Two posts join the power box of a toy robot to the spine that carries its body. Design the post; 200,000 a year are needed.

Datum: the centre of the post's top pin, with all pins and axles running across the machine.

- Pins of 4.8 mm with 6 mm collars pass at the datum, 8 mm below it and 8 mm behind it. In one post a cross axle passes at the datum instead.
- A cross axle (4.75 mm, arms 1.83 mm) passes 24 mm below the datum. It must not turn in the post.
- Spine beams lie on both sides, their faces 4.1 mm from the post's middle plane. The pins' collars are 1.4 mm thick and sit half in each piece.
- Keep within 4 mm of the hole centres; other beams follow on an 8 mm grid.
- Load: up to 17 N upward on one post, when a child lifts the machine by its seat. The box hangs 8 mm behind the lower axle, so that axle also twists the post with 17 x 8 = 136 N mm.
- It is assembled and taken apart by hand.

The four points form an L, so the post is one: four holes down and one to the rear. The lowest hole is a cross that grips the axle 0.03 mm tight. The hole 16 mm down is one more pin hole on the grid.

It is 7.8 mm thick, which leaves 0.2 mm to the beam on each side, and 7.4 mm wide. Counterbores of 6.2 x 0.8 mm take the collars. The weakest section, through a pin hole, has about 17 mm², so 17 N gives only 1 MPa, and the twist adds about 3 MPa in bending. ABS is ample, and holds the hole sizes that the fits need.

All holes run the same way. The post is therefore moulded flat in a two-plate tool, parted at half its thickness, with no slides. The plastic between the holes is up to 3.9 mm thick, and sinks a little as it cools. Shallow pockets there, in both faces, don't thin it, but keep that sink below the faces that lie along the beams.

The model, in FreeCAD:

```python
"""L beam: the post, drawn lying flat. The origin is the datum, in the post's middle plane; X runs down the post, Y to the rear and Z across the machine."""

import math
import FreeCAD as App
import Part
from FreeCAD import Vector

PITCH = 8
BEAM_W, BEAM_T = 7.4, 7.8
HOLE_D, HOLE_TAPER, SEAT_D, SEAT_DEPTH = 4.9, 0.03, 6.2, 0.8
FACE_GAP = (PITCH - BEAM_T) / 2
CROSS_D, CROSS_TIGHT_D, CROSS_ARM, CROSS_LAND = 4.85, 4.72, 1.88, 2.4  # one pair of arms grips by its tips; the other pair and all flanks stand clear, so that the wall can spring oval
LEAD_IN, DRAFT, FINE_DRAFT = 0.3, 1, 0.6
ORIGIN, Z_AXIS = Vector(0, 0, 0), Vector(0, 0, 1)


def drafted(x, y, z0, z1, grow=0):
    """A centred block, x by y at z0, with each side moved out by grow at z1."""
    wires = []
    for z, g in ((z0, 0), (z1, grow)):
        a, b = x / 2 + g, y / 2 + g
        wires.append(Part.makePolygon([Vector(-a, -b, z), Vector(a, -b, z), Vector(a, b, z), Vector(-a, b, z), Vector(-a, -b, z)]))
    return Part.makeLoft(wires, True, True)


def arms(long, short, r, z):
    """Round-ended bars between hole centres."""
    c = r * math.sqrt(0.5)
    return Part.Wire([
        Part.LineSegment(Vector(0, -r, z), Vector(long, -r, z)).toShape(),
        Part.Arc(Vector(long, -r, z), Vector(long + r, 0, z), Vector(long, r, z)).toShape(),
        Part.LineSegment(Vector(long, r, z), Vector(r, r, z)).toShape(),
        Part.LineSegment(Vector(r, r, z), Vector(r, short, z)).toShape(),
        Part.Arc(Vector(r, short, z), Vector(0, short + r, z), Vector(-r, short, z)).toShape(),
        Part.LineSegment(Vector(-r, short, z), Vector(-r, 0, z)).toShape(),
        Part.Arc(Vector(-r, 0, z), Vector(-c, -c, z), Vector(0, -r, z)).toShape(),
    ])


def slab(long, short, thick, angle=DRAFT):
    """The outline, drafted both ways from its parting at z = 0."""
    inset = thick / 2 * math.tan(math.radians(angle))
    half = Part.makeLoft([arms(long, short, BEAM_W / 2, 0), arms(long, short, BEAM_W / 2 - inset, thick / 2)], True, True)
    return half.fuse(half.mirror(ORIGIN, Z_AXIS)).removeSplitter()


def pin_hole():
    """Kit pin hole along Z, counterbored from both faces."""
    land, out, waist, mouth, seat = BEAM_T / 2 - SEAT_DEPTH, PITCH / 2, (HOLE_D - HOLE_TAPER) / 2, (HOLE_D + HOLE_TAPER) / 2, SEAT_D / 2 - HOLE_TAPER
    half = Part.makeCone(waist, mouth, land).fuse(Part.makeCone(seat, SEAT_D / 2, out - land, Vector(0, 0, land)))
    return half.fuse(half.mirror(ORIGIN, Z_AXIS))


def cross(z0, z1, grow=0):
    """Two bars, CROSS_D across along X and CROSS_TIGHT_D along Y."""
    bars = []
    for across, x, y in ((CROSS_D, 2 * CROSS_D, CROSS_ARM), (CROSS_TIGHT_D, CROSS_ARM, 2 * CROSS_TIGHT_D)):
        if grow:
            core = Part.makeCone(across / 2, across / 2 + grow, z1 - z0, Vector(0, 0, z0))
        else:
            core = Part.makeCylinder(across / 2, z1 - z0, Vector(0, 0, z0))
        core.rotate(ORIGIN, Z_AXIS, 45)  # keeps the seam off the tips
        bars.append(core.common(drafted(x, y, z0, z1, grow)))
    return bars[0].fuse(bars[1]).removeSplitter()


def cross_hole():
    """Kit axle hole along Z, with a lead-in at each mouth: it grips on a straight land in its middle and widens toward each mouth."""
    land, out = CROSS_LAND / 2, BEAM_T / 2 + FACE_GAP
    lead = Part.makeCone(CROSS_ARM * 0.68, CROSS_ARM * 0.68 + LEAD_IN + FACE_GAP, LEAD_IN + FACE_GAP, Vector(0, 0, BEAM_T / 2 - LEAD_IN))
    mouth = cross(land, out, (out - land) * math.tan(math.radians(FINE_DRAFT))).fuse(lead)
    return cross(-land, land).multiFuse([mouth, mouth.mirror(ORIGIN, Z_AXIS)]).removeSplitter()


def coring():
    """The pockets between two neighbouring holes of a beam, in both faces."""
    floor = BEAM_T / 2 - SEAT_DEPTH
    inset = SEAT_DEPTH * math.tan(math.radians(2 * DRAFT))
    pocket = drafted(PITCH / 2 - 2 * inset, BEAM_W - 1.4 - 2 * inset, floor, BEAM_T / 2, inset)
    radius = SEAT_D / 2 + 0.45
    right = Part.makeCone(radius + inset, radius, SEAT_DEPTH, Vector(PITCH / 2, 0, floor))
    left = right.rotated(ORIGIN, Z_AXIS, 180)
    pocket = pocket.cut([left, right])
    return Part.makeCompound([pocket, pocket.mirror(ORIGIN, Z_AXIS)])


L_ROWS = [[Vector(k * PITCH, 0, 0) for k in range(4)], [Vector(0, k * PITCH, 0) for k in range(2)]]

holes = [pin_hole().translated(p) for p in L_ROWS[0][:-1] + L_ROWS[1][1:]]
holes.append(cross_hole().translated(L_ROWS[0][-1]))

pockets = []
for line, angle in zip(L_ROWS, (0, 90)):
    for a, b in zip(line, line[1:]):
        pockets.append(coring().rotated(ORIGIN, Z_AXIS, angle).translated((a + b) * 0.5))

beam = slab(L_ROWS[0][-1].x, L_ROWS[1][-1].y, BEAM_T)
result = beam.cut(holes).cut(pockets).removeSplitter()
Part.show(result)
```
